If a dust bag tears, something must catch the dirt before it reaches the station's vacuum motor. Please design that filter. It lies loose at the bottom of the bag's box, and a cleaner lifts it out by hand when the bag is off.

Take the middle of the box floor as datum.
- Seat: a square frame, 90 mm outside and 85 inside, corner radius 5, with its top at z 3.
- Two upright ribs cross the seat at x ±16. They are 2.2 mm thick at the floor, 69 mm long in y, and reach z 18, where the bag rests on them.
- The next ribs stand at x ±48.
- Air goes down through slots in the floor, all within 35 mm of the middle.

Suction reaches 12 kPa. Quantity: 3,000 a year.

The filter must cover its seat, let two ribs through and come out by hand. Open foam does this, and a flat sheet with two slits needs only a steel-rule die.

The outline is the seat's own, 90 mm square with 5 mm corners, so the edge rests on the frame all round and suction holds it there. Inside the frame 85 × 85 mm is left for air. The seat holds the foam's edge 3 mm off the floor, so that air can spread under it to the slots, but nothing holds up its middle. Soft foam with a modulus of about 0.1 MPa, 6 mm thick over a span of 85 mm, sags those 3 mm under only 8 Pa. The running fan therefore draws it onto the floor, and little more than the slots' own 20 cm² of the 72 then passes air. The designer of the bag's box is asked to give the floor studs before the parts are made: 2 mm thick, up to z 3, between and around its slots, some 15 mm apart. Over 15 mm the same foam sags less than 0.1 mm under 100 Pa.

At 6 mm thick its top lies at z 9, which leaves 9 mm under the bag. For the ribs of 2.2 × 69 mm it has two plain slits 68 mm long, which close round them. Slots of 3 × 70 mm would drop on without catching, but would leave about half a millimetre open beside each rib, some 140 mm² in all. That is acceptable behind an intact bag; fine dust from a torn one could partly pass, and a torn bag is what this filter is for. The slits grip the ribs, so the cleaner has to press the foam down until it lies on the frame.

The model, in CadQuery, shows each slit 0.1 mm wide, and has neither the box floor nor its studs:

```python
"""Motor filter. z = 0 is its underside, which lies on the seat at z 3 above the box floor."""

import cadquery as cq

SIDES = (1, -1)
BOX_RIBS = (16, 48, 80, 112)
MOTOR_FILTER = 90
FILTER_RIBS = 70
SLIT = (0.1, FILTER_RIBS - 2)  # a plain cut, drawn 0.1 wide; it is 1 shorter than its rib, and closes round it

r, thickness = 5, 6

result = (
    cq.Workplane("XY")
    .box(MOTOR_FILTER, MOTOR_FILTER, thickness, centered=(True, True, False))
    .edges("|Z")
    .fillet(r)
    .faces(">Z")
    .workplane(origin=(0, 0, thickness))
    .pushPoints([(side * BOX_RIBS[0], 0) for side in SIDES])
    .rect(*SLIT)
    .cutThruAll()
)
```
